- Locks a car charging connector into its inlet; a thumb releases it.
- Datum, mm: x back from the connector's rim, y up from its axis.
- Inlet catch (SAE J1772): takes a hook with its locking face at x 7.5, reaching down to y 24.5; clears after 4 of lift.
- Pivot pin: 3 thick, at (70, 27). The handle's slot is 14 wide and lets the lever turn 4.3° from rest, where its underside lies on the handle's front edge at y 28.5, x 33.5 to 37.
- Spring: 6 outside, 4.4 inside, pushing up at (113, 43.5) with 13 N, 20 N when pressed.
- Switch: on the mid-plane. Its plunger points at the pin from 16° below horizontal, tip 56.1 from the pin's axis. It trips at 0.5 of travel and must stay short of 1.0.
- Thumb reaches it at x 106 to 137.
- Padlock: 3 mm shackle, crosswise at (130, 34.6), above the handle's rim.
- 200 N pull on the hook; outdoors.
- 30,000 a year.

The pull decides the form. The pin lies level with the hook's face, so 200 N has almost no arm to lift it. The face also leans so that the catch draws it in. An eye below the lever's body carries the pin there.

The lever is PA6-GF30, 13 mm wide and cored from below to walls of about 2.8 mm. Two places are thicker: the roof grows to 4.7 mm just ahead of the pin, and the pad has 3.3 to 5 mm over the spring and 5.5 mm just behind it. Its weakest section, just behind the hook, sees about 34 MPa. Turning 4.3° lifts the hook 62.5 x sin 4.3° = 4.7 mm, enough to clear.

A 4 mm wide cam rises 0.9 mm on a 30° ramp, then follows an arc about the pin. After 0.1 mm of play it holds the plunger 0.8 mm down, 0.3 mm past its trip point and 0.2 mm short of its stop. A rise of 1.05 mm would leave only 0.05 mm to the stop. That is too little: the cam's 57 mm radius, moulded in PA6-GF30, varies by 0.1 mm or more, so some levers would drive the switch onto its stop.

The pad has cross ribs for grip. Its rear end is thinned to a 3 mm web with a 3.6 mm hole for the shackle. Two slides in the mould form the cross holes and the hook's face.

CAD program (CadQuery, mm):

```python
"""Latch lever. The pivot lies in line with the hook's undercut face, so that a pull does not lift it.

The solid has z up, which is the brief's y; its own y runs across the lever from the mid-plane.
"""

import cadquery as cq
from math import cos, degrees, radians, sin, tan

SLOPE = 0.01  # draft of moulded faces
PIVOT = (70, 27)
PIVOT_D = 3
LEVER_W, LEVER_FOOT, LEVER_END = 13, 28.5, 139
HUB_CORE_AT, HUB_CORE_D = (PIVOT[0], 33.3), 3.6
PAD = [(106, 48.5), (122, 46.5), (137, 40.5)]
PADLOCK_AT, PADLOCK_D = (130, 34.6), 3.6  # a 3 mm shackle lies on the handle's rim
SPRING_X = 113
SPRING_TOP = 43.5
CAM_R = 56
CAM_ANGLE = 16
CAM_RISE = 0.9  # holds the plunger 0.2 mm short of its stop
CAM_RAMP = 30
CAM_W = 4
CAM_FRONT = 120.3


def post(d, start, end, slope=SLOPE):
    """A boss or core pin along z, d across at start, which widens toward end by slope."""
    return (
        cq.Workplane("XZ")
        .moveTo(0, start)
        .lineTo(d / 2, start)
        .lineTo(d / 2 + abs(end - start) * slope, end)
        .lineTo(0, end)
        .close()
        .revolve(360, (0, 0, 0), (0, 1, 0))
    )


def oblong(x0, y0, x1, y1, r=0):
    return [(x0, y0, r), (x1, y0, r), (x1, y1, r), (x0, y1, r)]


def outline(corners, inset=0):
    """The face inside counter-clockwise corners (x, y, radius), with its edges moved in by inset."""
    points, radii = [], []
    for before, (x, y, r), after in zip(corners[-1:] + corners, corners, corners[1:] + corners):
        a = cq.Vector(x - before[0], y - before[1]).normalized()
        b = cq.Vector(after[0] - x, after[1] - y).normalized()
        point = cq.Vector(x, y) + cq.Vector(0, 0, 1).cross(a + b) * (inset / (1 + a.dot(b)))
        points.append((point.x, point.y))
        radii.append(r and r - (inset if a.cross(b).z > 0 else -inset))
    face = cq.Sketch().polygon(points + points[:1])
    for (x, y), r in zip(points, radii):
        if r:
            face = face.vertices(cq.selectors.NearestToPointSelector((x, y, 0))).fillet(r).reset()
    return face


def tiers(corners, *levels):
    """A drafted or bevelled block through levels of (z, inset)."""
    faces = [outline(corners, inset).moved(cq.Location(cq.Vector(0, 0, z))) for z, inset in levels]
    return cq.Workplane("XY").placeSketch(*faces).loft(ruled=True)


def drafted(corners, start, end, slope=SLOPE):
    """A rib or pocket with that outline at start, which widens toward end by slope."""
    return tiers(corners, (start, 0), (end, -abs(end - start) * slope))


def padlock_pocket():
    """Thins one side of the thumb pad's end to a web."""
    corners = [(125, 31, 1), (143, 31, 0), (143, 35.5, 0), (125, 42.5, 1)]
    return drafted(corners, 1.5, 40).rotate((0, 0, 0), (1, 0, 0), 90)


def lever_hollows():
    pockets = (9, 13, 2.8, 32.8), (15, 29, 3.7, 37), (31, 65.5, 3.7, 33.2), (74.5, 102.4, 3.7, 35.2), (104.5, 119.5, 3.7, SPRING_TOP)
    return [*(drafted(oblong(x0, -y, x1, y, 1), LEVER_FOOT - 5, roof, -SLOPE) for x0, x1, y, roof in pockets),
            *(drafted(oblong(3.6, y - 0.8, 6, y + 0.8, 0.5), LEVER_FOOT - 5, 33, -SLOPE) for y in (-2, 2))]


def switch_cam():
    """Its ramp works the microswitch in the first third of the stroke; its arc about the pivot then holds the plunger short of its stop."""
    def polar(r, angle):
        return PIVOT[0] + r * cos(radians(angle)), PIVOT[1] - r * sin(radians(angle))

    foot, high = CAM_ANGLE - 0.3, CAM_R + CAM_RISE
    crest = foot - degrees(CAM_RISE / tan(radians(CAM_RAMP)) / CAM_R)
    root, tip = polar(high, 0), polar(CAM_R - 0.1, CAM_ANGLE + 2)
    return (
        cq.Workplane("XZ")
        .moveTo(*root)
        .lineTo(root[0], LEVER_FOOT)
        .lineTo(CAM_FRONT, LEVER_FOOT)
        .lineTo(CAM_FRONT + 0.5, tip[1])
        .lineTo(*tip)
        .lineTo(*polar(CAM_R, foot))
        .lineTo(*polar(high, crest))
        .threePointArc(polar(high, crest / 2), root)
        .close()
        .extrude(CAM_W, both=True)
        .intersect(drafted(oblong(PIVOT[0], -CAM_W / 2, LEVER_END, CAM_W / 2), LEVER_FOOT, 0, -SLOPE))
    )


w = LEVER_W / 2
side = (
    cq.Sketch()
    .polygon([(2, LEVER_FOOT), (6.5, 24.5), (8, 24.5), (7.5, LEVER_FOOT),
              (LEVER_END, LEVER_FOOT), (LEVER_END - 0.2, 38.5), *PAD[::-1], (102, 46), (100.5, 38), (66, 38), (52, 36), (32, 36), (30.5, 40), (15, 40), (9, 35), (2.2, 35), (2, LEVER_FOOT)])
    .vertices(cq.selectors.BoxSelector((0, 34, -1), (LEVER_END + 1, 60, 1)))
    .fillet(1.5)
    .reset()
)
eye = outline([(PIVOT[0] + x, PIVOT[1] + y, r) for x, y, r in ((-3.3, -3.3, 3), (3.3, -3.3, 3), (3.8, 2, 0), (-3.8, 2, 0))])  # the pivot's eye
ridges = [
    (a[0] + (b[0] - a[0]) * t, a[1] + (b[1] - a[1]) * t - 0.6)
    for a, b in zip(PAD, PAD[1:])
    for t in (1 / 6, 1 / 2, 5 / 6)
]
plan = [(0, -5, 0), (9, -5, 0), (15, -w, 0), (145, -w, 0), (145, w, 0), (15, w, 0), (9, 5, 0), (0, 5, 0)]

lever = (
    cq.Workplane("XZ")
    .placeSketch(side)
    .extrude(LEVER_W, both=True)
    .union(cq.Workplane("XZ").placeSketch(eye).extrude(LEVER_W, both=True))
    .union(cq.Workplane("XZ").pushPoints(ridges).circle(1.3).extrude(LEVER_W, both=True))
    .intersect(tiers(plan, (LEVER_FOOT - 10, 10 * SLOPE), (LEVER_FOOT, 0), (LEVER_FOOT + 25, 25 * SLOPE)))
)
for hollow in lever_hollows():
    lever = lever.cut(hollow)

holes = (
    cq.Workplane("XZ")
    .pushPoints([PIVOT])
    .circle(PIVOT_D / 2 + 0.1)
    .pushPoints([HUB_CORE_AT])
    .circle(HUB_CORE_D / 2)
    .pushPoints([PADLOCK_AT])
    .circle(PADLOCK_D / 2)
    .extrude(LEVER_W, both=True)
)
lever = (
    lever.union(switch_cam())
    .union(post(3.6, SPRING_TOP - 4, SPRING_TOP, 0.05).translate((SPRING_X, 0, 0)))
    .cut(padlock_pocket())
    .cut(padlock_pocket().mirror("XZ"))
    .cut(holes)
)

result = lever
```
